A feeder stand needs a shelf low down for spare parts and tools.

The stand measures 600 x 780 mm outside. It has 40 mm square legs in its corners and 40 mm square rails between them, flush with the outside, their tops 140 mm above the floor.

What the shelf must do:
- put its surface 245 mm above the floor;
- stand on the four rails, where it is welded;
- clear the legs, and stay inside the outline of the stand;
- carry 10 kg spread over it with less than 5 mm of sag;
- leave no raw edge facing the operator's shins.

Twelve a year, for a dry hall.

The surface lies 105 mm above the rails. One folded sheet bridges that height without separate supports: a flange 105 mm deep on every side comes down onto the rail, and it also closes the gap to view.

The shelf is 595 x 775 mm outside, so it lies 2.5 mm within the stand. The corners are left out for the legs: the flanges are 519 and 699 mm long, which leaves 0.5 mm to a leg at each end.

The sheet is 1.5 mm DC01, laser cut and bent with an inside radius of 1.5 mm. Taken as a plate resting on its four edges, it sags about 3 mm under 100 N spread over it. It needs no holes, as the flanges are welded to the rails, and it is powder coated with the stand.

The part in FreeCAD (millimetres):

```python
"""Rivet shelf."""

import math
import FreeCAD as App
import Part
from FreeCAD import Vector


def pair(half):
    return (-half, half)


STAND_W, STAND_D = 600, 780
STAND_TUBE = 40
FRAME_Z = 100
SHELF_Z, SHELF_INSET = 245, 2.5
SHEET, BEND_R = 1.5, 1.5


def block(xs, ys, zs):
    """A box between two x, two y and two z."""
    return Part.makeBox(xs[1] - xs[0], ys[1] - ys[0], zs[1] - zs[0], Vector(xs[0], ys[0], zs[0]))


def flange(half, length, depth, angle):
    """A bend and its flange, drawn on the +x side and turned about z."""
    r = BEND_R + SHEET
    y = -length / 2
    c = math.cos(math.radians(45))
    outer_top = Vector(half - r, y, 0)
    outer_mid = Vector(half - r + r * c, y, -r + r * c)
    outer_side = Vector(half, y, -r)
    inner_top = Vector(half - r, y, -SHEET)
    inner_mid = Vector(half - r + BEND_R * c, y, -r + BEND_R * c)
    inner_side = Vector(half - SHEET, y, -r)
    outer_end = Vector(half, y, -depth)
    inner_end = Vector(half - SHEET, y, -depth)
    profile = Part.Wire([
        Part.Arc(outer_top, outer_mid, outer_side).toShape(),
        Part.LineSegment(outer_side, outer_end).toShape(),
        Part.LineSegment(outer_end, inner_end).toShape(),
        Part.LineSegment(inner_end, inner_side).toShape(),
        Part.Arc(inner_side, inner_mid, inner_top).toShape(),
        Part.LineSegment(inner_top, outer_top).toShape(),
    ])
    solid = Part.Face(profile).extrude(Vector(0, length, 0))
    return solid.rotated(Vector(0, 0, 0), Vector(0, 0, 1), angle)


def folded(w, d, depth, along_x, along_y):
    """A sheet with its outer face on z = 0 and its flanges bent down."""
    r = BEND_R + SHEET
    sheet = block(pair(along_x / 2), pair(d / 2 - r), (-SHEET, 0))
    parts = [block(pair(w / 2 - r), pair(along_y / 2), (-SHEET, 0))]
    for angle, half, length in ((90, d / 2, along_x), (270, d / 2, along_x), (0, w / 2, along_y), (180, w / 2, along_y)):
        parts.append(flange(half, length, depth, angle))
    return sheet.multiFuse(parts).removeSplitter()


# outside sizes, and the lengths of the flanges along x and y
w = STAND_W - 2 * SHELF_INSET
d = STAND_D - 2 * SHELF_INSET
depth = SHELF_Z - FRAME_Z - STAND_TUBE
along_x = STAND_W - 2 * STAND_TUBE - 1
along_y = STAND_D - 2 * STAND_TUBE - 1

result = folded(w, d, depth, along_x, along_y)
Part.show(result)
```
